In a small gearbox, one gear pin has to stand exactly over the motor's shaft, and this part holds its foot. Measure from the motor axis and from the floor of a 13.5 mm round seat. The pin is 2 mm across and its foot is at 4.2 mm. A gear turns on it and rests on this part at 7.0 mm. That gear's 14.7 mm toothed disc starts at 2.7 mm, with a 6 mm recess underneath. Below it, a 3.84 mm motor pinion turns on the axis up to 2.35 mm. It drives a 15.7 mm wheel centred at x = -9.15, which lies between 1.15 and 2.35 mm and can rise 0.2. The motor offers M1.6 threads at (0, ±4.5). A third, at (4.5, 0), already has a screw whose 3.2 mm head stands on the seat floor. At stall the pin pushes about 50 N sideways. We build 1,500 a year.

The pin has to stand above a turning pinion, so the part is a rim with a turret that bridges it. It is milled from 6061-T6. Rim, turret and pin seat are cut from one zero, because the gear centre depends on them.

The rim is 13.47 mm across and 2.35 mm high, which leaves 0.35 mm under the upper gear. A bite of 8.05 mm radius clears the neighbouring wheel by 0.22 mm. Under the turret, a 4.2 mm room clears the pinion by 0.18 mm all round and ends 0.35 mm above the wheel.

The turret is 5.5 mm across, 0.25 mm clear inside the gear's recess, and its top is the gear's thrust face. The pin presses into a 1.99 mm seat, 2.8 mm deep, onto the ledge of a 1.8 mm pilot hole. Two screws sit with their heads sunk below the rim. The third hole, 3.4 mm, drops over the motor's own screw head and fixes the angle.

The model, in CadQuery:

```python
"""Pin bridge. The head of the motor's own screw stands in its third hole and clocks it."""

import cadquery as cq

LEAD_IN = 0.3
THROAT_ROUND = 0.6
SMALL_CLEAR = 1.8
MODULE_1, MODULE_3 = 0.3, 0.4
MOTOR_PINION, WHEEL_1 = 10, 51  # teeth
PINION_3, OUTPUT_WHEEL = 13, 41
OUTPUT_X = -10
CENTRE_X = OUTPUT_X + MODULE_3 * (PINION_3 + OUTPUT_WHEEL) / 2
MOTOR_X = CENTRE_X + MODULE_1 * (MOTOR_PINION + WHEEL_1) / 2  # the end pin stands over the motor
FACE_1, FACE_2, FACE_3, OUTPUT_FACE = 1.2, 1.6, 3, 5
END_PLAY = 0.2
GAP = 0.35
NOSE = 0.15
SHAFT_PLAY = 0.1  # end play of the output shaft
Z_DECK = 21.8  # floor of the gear room
Z_WHEEL_1 = Z_DECK + NOSE
Z_WHEEL_1_TOP = Z_WHEEL_1 + FACE_1
Z_WHEEL_2 = Z_WHEEL_1_TOP + GAP
Z_WHEEL_2_TOP = Z_WHEEL_2 + FACE_2
Z_OUTPUT_WHEEL = Z_WHEEL_2_TOP + 2 * NOSE
Z_OUTPUT_WHEEL_TOP = Z_OUTPUT_WHEEL + OUTPUT_FACE
Z_WHEEL_3 = Z_OUTPUT_WHEEL_TOP + SHAFT_PLAY + NOSE
Z_WHEEL_3_TOP = Z_WHEEL_3 + FACE_3
Z_CEILING = Z_WHEEL_3_TOP + NOSE + END_PLAY
END_PIN_D, END_PIN_LENGTH = 2, 11.8
PIN_DEEP = 2.8
PIN_PRESS = 0.01
REAM_STOCK = 0.2
Z_END_PIN = Z_CEILING + PIN_DEEP - END_PIN_LENGTH
TURRET_D, Z_TURRET = 5.5, Z_END_PIN + PIN_DEEP  # the bridge's turret, which reaches up into wheel 2
MOTOR_SCREW_R = 4.5
KEY_HOLE, BRIDGE_HOLES = (MOTOR_SCREW_R, 0), [(0, side * MOTOR_SCREW_R) for side in (-1, 1)]  # from the motor's axis: three holes fit one way only
DECK_ROOM, BRIDGE_SEAT, BRIDGE_PLAY = 16.1, 13.5, 0.03
Z_BRIDGE, Z_BRIDGE_TOP = Z_DECK - 1, Z_WHEEL_1_TOP
PINION_ROOM_D, HEAD_ROOM_D = 4.2, 3.4

base = Z_BRIDGE

# Room under the turret for wheel 1 and the motor pinion.
wheel_room = (
    cq.Workplane("XY")
    .center(CENTRE_X - MOTOR_X, 0)
    .circle(DECK_ROOM / 2)
    .extrude(Z_WHEEL_2 - base)
)
relief = (
    cq.Workplane("XY")
    .circle(PINION_ROOM_D / 2)
    .extrude(Z_WHEEL_2 - base)
    .union(wheel_room)
)

# A disc with a bite that clears wheel 1.
plate = (
    cq.Workplane("XY")
    .circle((BRIDGE_SEAT - BRIDGE_PLAY) / 2)
    .extrude(Z_BRIDGE_TOP - base)
    .cut(wheel_room)
    .edges("|Z")
    .edges("<X")
    .fillet(THROAT_ROUND)
)

turret = cq.Workplane("XY").circle(TURRET_D / 2).extrude(Z_TURRET - base)
bridge = plate.union(turret).cut(relief)

# The end pin's bore, with a lead-in at the top of the turret.
bridge = (
    bridge.faces(">Z")
    .workplane(origin=(0, 0, 0))
    .cboreHole(END_PIN_D - REAM_STOCK, END_PIN_D - PIN_PRESS, Z_TURRET - Z_END_PIN)
    .faces(">Z")
    .edges(cq.selectors.RadiusNthSelector(0))
    .chamfer(LEAD_IN)
)

# The screw holes, and the key hole for the head of the motor's own screw.
bridge = (
    bridge.faces(">Z")
    .workplane(offset=Z_BRIDGE_TOP - Z_TURRET, origin=(0, 0, 0))
    .pushPoints(BRIDGE_HOLES)
    .cboreHole(SMALL_CLEAR, HEAD_ROOM_D, Z_BRIDGE_TOP - Z_DECK)
    .pushPoints([KEY_HOLE])
    .hole(HEAD_ROOM_D)
)

result = bridge
```
